If a robot's crosswise carriage runs away, two shock absorbers on the carriage stop it, one for each direction. This piece holds both, and it is also the target of the axis's reference switch.

Datums: the carriage plate's rear face, and the mid line between two rails.

- The beam's face is 27.5 mm from the plate. Guide blocks leave 60 mm free, 30 mm each side of the mid line.
- Absorbers: M14 x 1.5, body 70 mm long, lock nuts 17 mm across flats. Both axes lie 17 mm from the plate, one on the mid line, one 18 mm below it, pointing opposite ways.
- Each stop brings about 50 J over 20 mm: 2.5 kN on average.
- The switch is on the beam, 12 to 24 mm above the mid line. Its face is 16.5 mm from the plate, and it sees steel within 4 mm.
- The plate is aluminium, 12 mm thick.
- 600 a year.

The inductive switch decides the material: mild steel, milled from plate.

The body is 32 mm long, so each M14 thread holds over its full length. The two threads run right through, side by side. At 18 mm between axes there are 4 mm of steel between them, and each lock nut clears the other absorber's nose.

The block is 56 mm high and 26 mm deep, which leaves 2 mm to each guide block and 1.5 mm to the beam. Its upper 18 mm is cut back to a ledge 14.5 mm thick. The ledge passes over the switch at 2 mm and also takes the two M6 screws, whose heads sink flush.

The screws therefore sit well above the absorbers. A 5 mm dowel hole midway between the two axes takes the thrust close to where it arrives: 2,500 N / 19.63 mm² = 127 MPa shear in the pin.

The model, in build123d:

```python
"""Crosswise striker."""

from functools import cache
from typing import NamedTuple
from build123d import *

UP = (0, 0, 1)
DOWN = (0, 0, -1)
LEFT = (-1, 0, 0)
PITCH = {3: 0.5, 4: 0.7, 5: 0.8, 6: 1, 8: 1.25, 10: 1, 12: 1.75, 14: 1.5, 16: 1.5, 20: 1.5}
CLEARANCE = {3: 3.4, 4: 4.5, 5: 5.5, 6: 6.6, 8: 9}
COUNTERBORE = {3: 6.5, 4: 8, 5: 9.5, 6: 11, 8: 14}
LEAD_IN = 0.5
PIN_SLIP = 0.03
PIN, PIN_LONG = 5, 16  # dowels: one half is pressed in, the other slips


class Absorber(NamedTuple):
    """A hydraulic shock absorber with a threaded body. Cap: its diameter and length; nut: the lock nut across flats."""
    thread: int
    body: float
    stroke: float
    cap: tuple
    nut: float

    @property
    def reach(self):
        return self.stroke + self.cap[1]


ABSORBER = Absorber(14, 70, 20, (12, 6), 17)
ABSORBER_GRIP = 32
CROSS_STRIKER = (ABSORBER_GRIP, 56, 26)
CROSS_BORES = (0, 18)
CROSS_BORE_Z = 17
CROSS_LEDGE = (18, 14.5)


def grid(xs, ys, z=0):
    return [(x, y, z) for x in xs for y in ys]


def both(size):
    return (-size / 2, size / 2)


class Holes(NamedTuple):
    """Like holes that start at `spots` and go `way`. Kind: drill, tap, ream or bore; sink: the depth of a counterbore for `screw`."""
    d: float
    spots: list
    depth: float
    way: tuple = DOWN
    kind: str = "drill"
    blind: bool = False
    sink: float = 0
    screw: int = 0
    fine: float = 0

    @property
    def pitch(self):
        return (self.fine or PITCH[self.d]) if self.kind == "tap" else 0

    @property
    def core(self):
        """The diameter that is drilled."""
        return round(self.d - (0.2 if self.kind == "ream" else self.pitch), 1)

    @property
    def run_out(self):
        """How far a blind hole is drilled past its thread or seat."""
        return 3 * self.pitch or 1


def clear(screw, spots, depth, way=DOWN, sink=0):
    return Holes(CLEARANCE[screw], spots, depth, way, sink=sink, screw=screw)


def tapped(screw, spots, depth, way=DOWN, blind=False):
    return Holes(screw, spots, depth, way, "tap", blind, screw=screw)


def pinned(spots, depth, way=DOWN, blind=False):
    """Reamed holes that slip over dowels."""
    return Holes(PIN + PIN_SLIP, spots, depth, way, "ream", blind)


def rod(d, z0, z1, mode=Mode.ADD):
    with Locations((0, 0, (z0 + z1) / 2)):
        Cylinder(d / 2, abs(z1 - z0), mode=mode)


def block(xs, ys, zs, mode=Mode.ADD):
    with Locations((sum(xs) / 2, sum(ys) / 2, sum(zs) / 2)):
        Box(abs(xs[1] - xs[0]), abs(ys[1] - ys[0]), abs(zs[1] - zs[0]), mode=mode)


def drill(*patterns):
    """Cuts hole patterns. A blind one is drilled a little deeper, and ends in the drill's point; a seat has a lead-in."""
    for holes in patterns:
        with Locations(*[Plane(spot, z_dir=holes.way) for spot in holes.spots]):
            rod(holes.d, 0, holes.depth, Mode.SUBTRACT)
            if holes.sink:
                rod(COUNTERBORE[holes.screw], 0, holes.sink, Mode.SUBTRACT)
            if holes.kind in ("ream", "bore"):
                with Locations((0, 0, LEAD_IN / 2)):
                    Cone(holes.d / 2 + LEAD_IN, holes.d / 2, LEAD_IN, mode=Mode.SUBTRACT)
            if holes.blind:
                rod(holes.core, 0, holes.depth + holes.run_out, Mode.SUBTRACT)
                with Locations((0, 0, holes.depth + holes.run_out + 0.15 * holes.core)):
                    Cone(holes.core / 2, 0, 0.3 * holes.core, mode=Mode.SUBTRACT)


CROSS_STRIKER_HOLES = clear(6, grid(both(16), [(CROSS_LEDGE[0] - CROSS_STRIKER[1]) / 2], CROSS_LEDGE[1]), CROSS_LEDGE[1], sink=6)
CROSS_STRIKER_DOWEL = pinned([(0, sum(CROSS_BORES) / 2, 0)], PIN_LONG / 2 + 1, UP, blind=True)
CROSS_STRIKER_CUTS = [CROSS_STRIKER_HOLES, CROSS_STRIKER_DOWEL, tapped(ABSORBER.thread, grid([CROSS_STRIKER[0] / 2], CROSS_BORES, CROSS_BORE_Z), CROSS_STRIKER[0], LEFT)]


def bar(long, wide, high):
    with BuildSketch() as face:
        Rectangle(long, wide)
    extrude(face.sketch, high)


@cache
def make_crosswise_striker():
    """Its absorbers lie side by side; the ledge that takes its screws passes over the home switch.
    z = 0 is the face on the carriage plate and y = 0 the mid line between the rails; y points down, so the ledge is at negative y."""
    long, wide, high = CROSS_STRIKER
    with BuildPart() as striker:
        bar(long, wide, high)
        block(both(long), (-wide / 2, CROSS_LEDGE[0] - wide / 2), (CROSS_LEDGE[1], high), Mode.SUBTRACT)
        drill(*CROSS_STRIKER_CUTS)
    return striker.part


result = make_crosswise_striker()
```
